Design the lamination for the rotor of a four-pole induction motor. The rotor core is 108 long and turns at up to 10,000 rpm.

- Stator: 100 bore, 36 slots. The air gap should be about 0.35.
- Shaft: a ground seat of 40.05, onto which the finished core is shrunk.
- Conductors: aluminium, cast through the stack, at least 1,500 mm² in all. The end rings that join them cover diameters 56 to 98.
- Molten metal must not run out at the rim.
- Peak torque of the whole core: 23.5 N m.
- Volume: 3,000 motors a year at 216 sheets each, so 648,000 sheets.

At 648,000 a year this is work for a progressive die, in 0.5 mm M400-50A. The finished sheet is 99.3 outside and 40 inside. Bore and rim are stamped with stock and ground only after casting, since casting disturbs both and a loose sheet cannot be ground to an even gap.

I choose 28 conductor slots. A count equal to the stator's 36 would make the rotor lock and pull at standstill.

Each slot is pear-shaped: a circle of radius 2.6 near the rim, tapering to one of 1.3 toward the shaft. This keeps the steel teeth between them nearly parallel, 5.0 to 5.1 wide, and gives 61 mm² a slot, 1,700 in all. The slots lie between diameters 65 and 98, under the end rings.

A bridge of 0.85 closes each slot, so the metal stays in and the rim is smooth. The price is some leakage flux. Inside the slots 12.7 mm of steel remains for the flux and the shrink fit.

The model, in CadQuery:

```python
"""Rotor sheet."""

import math
import cadquery as cq

SHEET_T = 0.5
BORE_D = 100
AIR_GAP = 0.35
ROTOR_D, CORE_SEAT_D, BARS = BORE_D - 2 * AIR_GAP, 40, 28
BAR_TOP, BAR_TOP_R, BAR_FOOT, BAR_FOOT_R = 46.2, 2.6, 34, 1.3  # pear-shaped closed slot: two circles


def polar(r, degrees):
    return (r * math.cos(math.radians(degrees)), r * math.sin(math.radians(degrees)))


def bar_slot():
    """A rotor slot along +X."""
    lean = 90 + math.degrees(math.asin((BAR_TOP_R - BAR_FOOT_R) / (BAR_TOP - BAR_FOOT)))
    (x0, y0), (x1, y1) = polar(BAR_FOOT_R, lean), polar(BAR_TOP_R, lean)
    x0, x1 = x0 + BAR_FOOT, x1 + BAR_TOP
    return (
        cq.Workplane("XY")
        .moveTo(x0, -y0)
        .lineTo(x1, -y1)
        .threePointArc((BAR_TOP + BAR_TOP_R, 0), (x1, y1))
        .lineTo(x0, y0)
        .threePointArc((BAR_FOOT - BAR_FOOT_R, 0), (x0, -y0))
        .close()
        .extrude(SHEET_T)
    )


gap = bar_slot().val()
result = (
    cq.Workplane("XY")
    .circle(ROTOR_D / 2)
    .circle(CORE_SEAT_D / 2)
    .extrude(SHEET_T)
    .polarArray(0, 0, 360, BARS)
    .eachpoint(lambda loc: gap.moved(loc), combine="cut")
)
```
